Design the hub that joins a hauling drum to its shaft. One sits at each end of the drum, and both share the torque.

- Shaft: 50 mm, with a key 14 mm wide that stands 3.5 mm proud. At the worse end the key's full flanks begin 15 mm inside the drum's outer face and run on inward.
- Drum end disc: 10 mm thick, bore 80.2 mm, of weldable steel. It has a 12 mm vent hole centred 54 mm from the axis, which must stay open.
- The drum is 164 mm wide over its end discs.
- Torque on the drum: 1,000 N m rated, 1,600 N m at peak, in both directions.
- The hub must run true with the finished drum. Outdoors.
- 40 a year.

The hub is turned from S235, which welds readily to the end disc. Bore and keyway are cut after the drum is welded, so the welding can't pull them out of true.

An 80 mm spigot fills the disc's bore over its 10 mm thickness. Behind it the hub steps up to 90 mm. That shoulder stops against the disc's inner face and sets the hub square for welding. A radius of 45 mm stays clear of the vent, whose edge is at 48 mm.

Length follows from the key. Half of the peak torque is 800 N m, or 32 kN at the shaft's surface. A hub of 75 mm has 60 mm of full flank at the worse end, so the pressure is 32,000 / (60 × 3.5) = 152 MPa, under the yield of 215 that S235 has in bar this thick. Two such hubs leave 14 mm between them inside the drum.

The keyway is 14.04 mm wide, to keep backlash small when the drum reverses.

CAD program (build123d, mm):

```python
"""Drum hub."""

from collections import namedtuple
from build123d import *

EDGE = 1
KEY_PLAY = 0.04
Shaft = namedtuple("Shaft", "d key_w key_h key_depth keyway quill spigot hub_d hub_l gap washer")
WINCH_SHAFT = Shaft(50, 14, 9, 5.5, 28.8, 70, 80, 90, 75, 16, 70)
DRUM_FLANGE_T = 10


def broken(profile, edge):
    """A counter-clockwise (r, z) outline with a lead-in chamfer on each square outer corner."""
    out = []
    for a, b, c in zip(profile[-1:] + profile[:-1], profile, profile[1:] + profile[:1]):
        u, v = Vector(b) - Vector(a), Vector(c) - Vector(b)
        square = u.X * u.Y == 0 and v.X * v.Y == 0 and u.cross(v).Z > 0 and b[0] > 0 and min(u.length, v.length) > 2 * edge
        out += [tuple(Vector(b) - u.normalized() * edge)[:2], tuple(Vector(b) + v.normalized() * edge)[:2]] if square and edge else [b]
    return out


def turned(profile, edge=0):
    """Revolves an (r, z) outline about z."""
    with BuildPart() as body:
        with BuildSketch(Plane.XZ):
            Polygon(*broken(profile, edge), align=None)
        revolve(axis=Axis.Z)
    return body.part


def hub_profile(shaft):
    bore, spigot, outside = shaft.d / 2, shaft.spigot / 2, shaft.hub_d / 2
    return [(bore, 0), (spigot, 0), (spigot, DRUM_FLANGE_T), (outside, DRUM_FLANGE_T), (outside, shaft.hub_l), (bore, shaft.hub_l)]


def keyway(width, reach):
    """Right through a bore, toward +x."""
    Box(reach, width, 4000, align=(Align.MIN, Align.CENTER, Align.CENTER), mode=Mode.SUBTRACT)


shaft = WINCH_SHAFT

with BuildPart() as hub:
    add(turned(hub_profile(shaft), EDGE))
    keyway(shaft.key_w + KEY_PLAY, shaft.keyway)

result = hub.part
```
